Please design the hub that carries a tachogenerator's ring magnet on the tail of a motor shaft. Zero is the shaft's shoulder, plus toward the tail; angles run counterclockwise seen from the tail.

- Shaft: 19.96 across behind the shoulder, with a flat 9 mm from the axis at 90°, 8 long, its middle at +31.5.
- Magnet: ferrite ring, bore 34, outside 41.8, from +5 to +22.5. A notch in its front face, 3.1 wide and 1.8 deep, marks a pole's edge and must stand at 85°.
- A sleeve 43 across covers the magnet. The stator round it has a 44 bore.
- A fixed sensor board lies from +26 to +27.6, with a 31 mm hole.

The magnet's angle times the motor, so it must not slip at 3,000 rpm or when the motor reverses. The hub must come off with a hand tool from the tail side. Dry and warm; 2,000 a year.

The hub has to place the magnet both along the shaft and in angle. It is turned from free-cutting steel bar, which also gives the ring's flux a path behind it.

The front end stops on the shaft's shoulder. A flange 5 mm thick and 43 across, flush with the sleeve, sets the magnet's start at +5. The barrel behind it is 33.88 mm, leaving 0.12 mm for glue.

A 3 mm pin hole is reamed through the flange at radius 19 and 85°. The pin stands in the ring's notch, so glue alone doesn't hold the timing. At that radius the hole clears the barrel by 0.6 mm.

Behind the magnet the hub narrows to a 29 mm neck, which passes the board's hole with 1 mm all round and ends at +36. An M4 set screw thread crosses it at +31.5 and meets the shaft's flat. It lies behind the board, so a key reaches it with the board in place. The neck's 4.5 mm wall holds the thread.

CAD program (build123d, mm):

```python
"""Tacho hub. z points to the tail; the shaft's shoulder, the brief's zero, lies at z = 2."""

import math
from build123d import *

GLUE_GAP = 0.12
LEAD_IN = 0.5
PIN_D = 3
PIN_GRIP = 0.02
TACHO_MAGNET = (34, 41.8, 7, 24.5)  # bore, outside, from, to
SLEEVE_D = 43
TACHO_HUB_START = 2
TACHO_HUB_END = 38
TACHO_NECK_D = 29
TACHO_SCREW_Z = 33.5
HUB_PIN_R = 19
HUB_PIN_ANGLE = 85
STUB_D = 20
UP = (Align.CENTER, Align.CENTER, Align.MIN)


def polar(r, angles):
    return [(r * math.cos(math.radians(a)), r * math.sin(math.radians(a))) for a in angles]


def radial(angle, r, z):
    """The plane that faces outward at this angle and radius, with its x along the axis."""
    (x, y), = polar(1, [angle])
    return Plane((r * x, r * y, z), x_dir=(0, 0, 1), z_dir=(x, y, 0))


def outline(*points, plane=Plane.XZ):
    """A closed sketch through points; a third number rounds that corner."""
    with BuildSketch(plane) as sketch:
        Polygon(*[p[:2] for p in points], align=None)
        for p in points:
            if len(p) > 2:
                fillet(sketch.vertices().sort_by_distance((p[0], p[1], 0))[0], p[2])
    return sketch.sketch


def seat(d, mouth, floor, lead=LEAD_IN):
    """From the mouth to the floor of a bore, with its lead-in."""
    return [(d / 2 + lead, mouth), (d / 2, mouth + math.copysign(lead, floor - mouth)), (d / 2, floor)]


def tacho_hub_profile():
    bore, _, start, end = TACHO_MAGNET
    r = (bore - GLUE_GAP) / 2
    return [(SLEEVE_D / 2, TACHO_HUB_START), (SLEEVE_D / 2, start), (r, start), (r, end - LEAD_IN), (r - LEAD_IN, end), (TACHO_NECK_D / 2, end),
            (TACHO_NECK_D / 2, TACHO_HUB_END - LEAD_IN), (TACHO_NECK_D / 2 - LEAD_IN, TACHO_HUB_END)]


with BuildPart() as hub:
    revolve(outline(*tacho_hub_profile(), (STUB_D / 2, TACHO_HUB_END), *seat(STUB_D, TACHO_HUB_START, TACHO_HUB_START + 1)[::-1]), Axis.Z)
    with Locations(radial(90, 0, TACHO_SCREW_Z)):
        Cylinder(4 / 2, TACHO_NECK_D, align=UP, mode=Mode.SUBTRACT)
    with PolarLocations(HUB_PIN_R, 1, HUB_PIN_ANGLE):
        Hole((PIN_D - PIN_GRIP) / 2)

result = hub.part
```
